- The plate spreads a walking robot's weight from a force sensor to the sole.
- Datum: the sensor's axis, and the floor.
- Above: the sensor's ring, 83.9 mm across, its lower face 10 mm over the floor. It has six M5 threads on a 73 mm circle, the first straight behind the axis.
- Below: a bonded rubber sole, 3 mm thick, 250 x 95 mm with 10 mm corners. It reaches 85 mm behind the axis and 165 ahead, and must be supported to its edge.
- Nothing may stand out into the sole.
- Worst steady load: the whole robot, 483 N, on the toe edge; landings add to it.
- It swings with the leg, so weight counts.
- Dry rooms; two a year.

Weight at the foot is swung at every step, yet the toe is a long lever. I mill the plate from 7075, 8 mm thick, and pocket its top.

Six pockets, 5 mm deep, leave a 3 mm floor and full-height ribs along the edges and the middle. They save about 90 g. The hardest section is where the front pockets begin, 51.5 mm ahead of the axis: 483 N × 113.5 mm = 55 N·m. Ribs and floor together have 2,230 mm⁴, so the top sees about 125 MPa. Against a yield near 500 MPa that leaves room for landings.

The sensor sits in a recess 84 mm across and 1 mm deep, which centres it. Its six screws come from below with countersunk heads just under the surface, so the sole lies flat. There are also three 10 mm holes near the toe.

CAD program (build123d, mm):

```python
"""Foot plate. The origin is on the sensor's axis, 118.5 mm over the floor, where the ankle's axes cross; x runs to the rear, z up."""

import math
from functools import cache
from build123d import *

ANKLE_H = 118.5
EDGE = 0.3  # half_section's usual chamfer; the countersinks here have none
CLEAR = {3: 3.4, 4: 4.5, 5: 5.5, 6: 6.6, 8: 9}
CONE = 2.24  # an ISO 10642 head, in diameters
SOLE_L, SOLE_W, SOLE_T, HEEL, PLATE_T, TOE_R = 250, 95, 3, 85, 8, 10
PLATE_TOP = SOLE_T + PLATE_T - ANKLE_H
CELL_D = 84
CELL_PCD = 73
HIGH = (Align.CENTER, Align.CENTER, Align.MAX)
CUT = Mode.SUBTRACT


def polar(r, angle):
    return r * math.cos(math.radians(angle)), r * math.sin(math.radians(angle))


def circle_of(pcd, count, z=0.0, start=0.0, down=False):
    """Places on a bolt circle; their z points out of the face."""
    return [Pos(*polar(pcd / 2, start + k * 360 / count), z) * Rot(180 * down, 0, 0) for k in range(count)]


def half_section(*corners, edge=EDGE):
    """The half section of a turned piece through corners (diameter, z), with its square outer corners chamfered."""
    points = [Vector(d / 2, 0, z) for d, z in corners]
    sense = sum(a.cross(b).Y for a, b in zip(points, points[1:] + points[:1]))
    out = []
    for a, b, c in zip(points[-1:] + points, points, points[1:] + points[:1]):
        into, onward = b - a, c - b
        outer = into.cross(onward).Y * sense > 0 and abs(into.normalized().dot(onward.normalized())) < 0.1
        if edge and outer and b.X > 0 and min(into.length, onward.length) > 2.2 * edge:
            out += [b - into.normalized() * edge, b + onward.normalized() * edge]
        else:
            out.append(b)
    return Face(Wire.make_polygon(out))


@cache
def countersunk(size, depth, sunk=0.2):
    """A clearance hole for an ISO 10642 screw whose head lies that far under the face."""
    top = CONE * size + 2 * sunk
    return Solid.revolve(half_section((0, 0.5), (top + 1, 0.5), (CLEAR[size], (CLEAR[size] - top) / 2), (CLEAR[size], -depth), (0, -depth), edge=0), 360, Axis.Z)


def sole_outline():
    with BuildSketch() as outline:
        with Locations((HEEL - SOLE_L / 2, 0)):
            RectangleRounded(SOLE_L, SOLE_W, TOE_R)
    return outline.sketch


with BuildPart() as plate:
    extrude(Plane.XY.offset(PLATE_TOP) * sole_outline(), -PLATE_T)
    with BuildSketch(Plane.XY.offset(PLATE_TOP)):
        with Locations([(x, y) for x in (-72, -119) for y in (-21, 21)]):
            RectangleRounded(41, 31, 8)
        with Locations((63, -21), (63, 21)):
            RectangleRounded(28, 31, 8)
    extrude(amount=3 - PLATE_T, mode=CUT)
    with Locations((0, 0, PLATE_TOP)):
        Cylinder(CELL_D / 2, 1, align=HIGH, mode=CUT)
    with Locations([(HEEL - SOLE_L + 13, y) for y in (-30, 0, 30)]):
        Hole(5)
    with Locations(circle_of(CELL_PCD, 6, PLATE_TOP - PLATE_T, down=True)):
        add(countersunk(5, PLATE_T), mode=CUT)

result = plate.part
```
